- Grounded end contact of a soft tubular actuator, at the end that stands still.
- One face meets the actuator: a ring about 2.7 mm inside and 5.8 mm outside, to be contacted all round.
- The other face rests on an insulating strip 2.38 mm wide and 7.64 mm high, centred on the axis. Beyond the strip's sides there is no support.
- Two pins, a sliding fit in 0.4 mm holes through the strip, 1.05 mm above and below the axis, set this part's position while the joint cures. They are then drawn.
- The actuator's hollow middle must breathe afterwards.
- A 0.1 mm ground wire is soldered to the free face, 2.4 mm to one side.
- Thrust 0.7 N at 330 Hz, for 330,000 cycles.
- Annual need: 40. Mass matters.

The strip supports only the middle, so the question is how thin the overhanging sides can be. About 0.2 N acts on each side, some 0.7 mm beyond the strip's edge. The bending line there is 5.5 mm long, and 0.08 mm foil sees 0.2 × 0.7 / (5.5 × 0.08² / 6) = about 24 MPa. Aluminium 7075 carries that easily, so 0.08 mm it is.

The laser cuts a 6 mm disc, which backs the 5.8 mm ring. Nickel plating of 1 µm lets it take the ground wire's solder and keeps its contact.

Two 0.4 mm holes at 2.1 mm pitch fit the setting pins. They open inside the actuator's bore, so once the pins are drawn they also let it breathe, and no separate vent is needed.

CAD program (build123d, mm):

```python
"""Rear cap. The grounded disc at the roll's fixed end."""

from build123d import *

CAP_DIAMETER = 6
REAR_CAP_SHEET = 0.08
PIN_HOLE, PIN_PITCH = 0.4, 2.1  # two pins hold the rear cap in line with the insulator until the glue has set; their holes then vent the roll's bore

with BuildPart() as part:
    with BuildSketch():
        Circle(CAP_DIAMETER / 2)
        with GridLocations(0, PIN_PITCH, 1, 2):
            Circle(PIN_HOLE / 2, mode=Mode.SUBTRACT)
    extrude(amount=REAR_CAP_SHEET)

result = part.part
```
